A robot carriage is driven along a rack by a pinion on an upright gearbox. Design the part between gearbox and deck. It must let the gearbox shift across the track by at least 1.5 mm each way, to set the tooth backlash, and then hold it.

Take the gearbox axis at the deck's top seat as datum. The deck has a 144 mm square window round it, which the 131 mm pinion passes, and four M10 threads 48 mm either way across the track and 86 along it. The seat is 150 mm across and 222 along. The gearbox has a 110 mm pilot, 10 mm long, and four M8 threads on a 130 mm circle at 45°. A push screw acts on one edge, 8 mm above the seat.

The rack pushes with up to 1,570 N along the track, 63 mm below the seat. One to a machine, 120 a year.

A flat plate over the window gives the gearbox its seat and the deck a face to slide on. It is laser-cut from S235, slots included; then the 110 mm bore, which centres the gearbox, and its four holes are milled.

It measures 136 × 210 mm and rests on the window's two ends, 33 mm on each. The four slots run across the track and give 2 mm each way. At about 25 kN a screw and a friction of 0.15 they hold 15 kN, against 1.6 kN from the rack.

Thickness is 12 mm. That takes the whole 10 mm pilot and puts a solid edge in front of the push screw. The rack's push makes 1,570 × 0.063 = 99 N m, half of it on each side of the bore. Beside the bore 13 mm of plate are left each way, 26 in all: 50 N m gives about 80 MPa, even without the gearbox's flange to help. The M8 screws come up from below, inside the window.

The model, in CadQuery:

```python
"""Drive plate."""

import cadquery as cq

DRIVE_PLATE, DRIVE_SLOTS, SLOT_PLAY = (136, 210, 12), (48, 86), 4
GEARBOX_PILOT = 110
GEARBOX_PCD = 130
LEAD_IN = 0.5
CLEAR = {3: 3.4, 4: 4.5, 5: 5.5, 6: 6.6, 8: 9, 10: 11, 12: 13.5, 16: 17.5}


def make_drive_plate():
    """Carries the gearbox, and slides in its slots to set the backlash."""
    width, length, t = DRIVE_PLATE
    x, y = DRIVE_SLOTS
    plate = (
        cq.Workplane("XY")
        .box(width, length, t, centered=(True, True, False))
        .edges("|Z")
        .fillet(8)
    )
    # An H7 seat with its lead-in.
    plate = (
        plate.faces(">Z")
        .workplane()
        .hole(GEARBOX_PILOT)
        .faces(">Z")
        .edges(cq.selectors.RadiusNthSelector(-1))
        .chamfer(LEAD_IN)
    )
    return (
        plate.faces(">Z")
        .workplane()
        .rarray(2 * x, 2 * y, 2, 2)
        .slot2D(SLOT_PLAY + CLEAR[10], CLEAR[10])
        .cutThruAll()
        .faces(">Z")
        .workplane()
        .polarArray(GEARBOX_PCD / 2, 45, 360, 4)
        .hole(CLEAR[8])
    )


result = make_drive_plate()
```
